- Job: seal the outlet air of a pressure regulator above from the vented spring room below, while the middle moves 3 mm up and 1 mm down.
- Heights count from the bonnet's flange face, on which the rim lies.
- Regulator body: a recess 100 mm wide and 1.7 mm high over the rim. In its roof is a ring groove from 91 to 97 mm diameter, 1.2 mm deeper. The flange screws stand outside the recess.
- Middle: clamped to 1.7 mm between a hexagonal seat above, with a 14 mm spigot, and a 52 mm plate below.
- The bonnet's mouth is 63 mm wide, so a ring 5.5 mm wide is unsupported.
- A cloth 0.4 mm thick is bonded to the underside, follows its shape and carries the tension.
- Pressure up to 16.5 bar; air with traces of oil, 5 to 50 °C.
- Yearly need: 3,000.

The rubber only has to seal and flex, since the cloth carries the pull. NBR withstands the oil. Compression moulding onto the formed cloth bonds the two and gives fold and bead in one step, with no undercut.

A flat sheet would have to stretch to let the middle rise 3 mm. A fold of 57 mm mean diameter hangs 4 mm down into the gap between plate and bonnet instead. It holds about 12 mm of length over a 7.4 mm span, and full lift needs √(7.4² + 3²) = 8 mm, so it rolls and never pulls tight. There the rubber and cloth together are 1.5 mm thick, against 2 mm in the flat parts, which makes the fold bend more easily.

Rim and middle are clamped from 2 to 1.7 mm, a 15% squeeze. A bead at 94 mm diameter, 2.2 mm wide and 1.7 mm high, seals in the body's groove and centres the disc. The outside diameter of 99 mm stays within the screws, so the rim needs no holes.

CAD program (CadQuery, mm):

```python
"""Diaphragm."""

import cadquery as cq

DIAPHRAGM_D = 99
DIAPHRAGM_T = 2
DIAPHRAGM_HOLE = 14
FABRIC_T = 0.4
FOLD_D, FOLD_R, FOLD_H, FOLD_T, FOLD_EDGE = 57, 2.5, 4, 1.5, 1.2
BEAD_D = 94
BEAD_W = 2.2
BEAD_H = 1.7


def turned(*points):
    """A solid about z from its half section (r, z); a third number rounds that corner."""
    outline = [p[:2] for p in points]
    half = cq.Sketch().polygon(outline + outline[:1])
    for r, z, radius in (p for p in points if len(p) == 3):
        corner = cq.selectors.NearestToPointSelector((r, z, 0))
        half = half.reset().vertices(corner).fillet(radius)
    return cq.Workplane("XZ").placeSketch(half.reset()).revolve(360, (0, 0, 0), (0, 1, 0))


def folded(z, depth):
    """An outline across the diaphragm, z above its underside where it is flat and depth above it in the fold."""
    r, foot, edge = FOLD_R - depth, depth - FOLD_H, FOLD_EDGE + depth
    return [(DIAPHRAGM_HOLE / 2, z), (FOLD_D / 2 - r, z, edge), (FOLD_D / 2 - r, foot, r - 0.05),
            (FOLD_D / 2 + r, foot, r - 0.05), (FOLD_D / 2 + r, z, edge), (DIAPHRAGM_D / 2, z)]


*face, rim = folded(DIAPHRAGM_T, FOLD_T)
top = DIAPHRAGM_T + BEAD_H
inside, outside = ((BEAD_D + side * BEAD_W) / 2 for side in (-1, 1))
bead = [(inside, DIAPHRAGM_T), (inside, top, 1), (outside, top, 1), (outside, DIAPHRAGM_T)]

result = turned(*face, *bead, rim, *folded(FABRIC_T, FABRIC_T)[::-1])
```
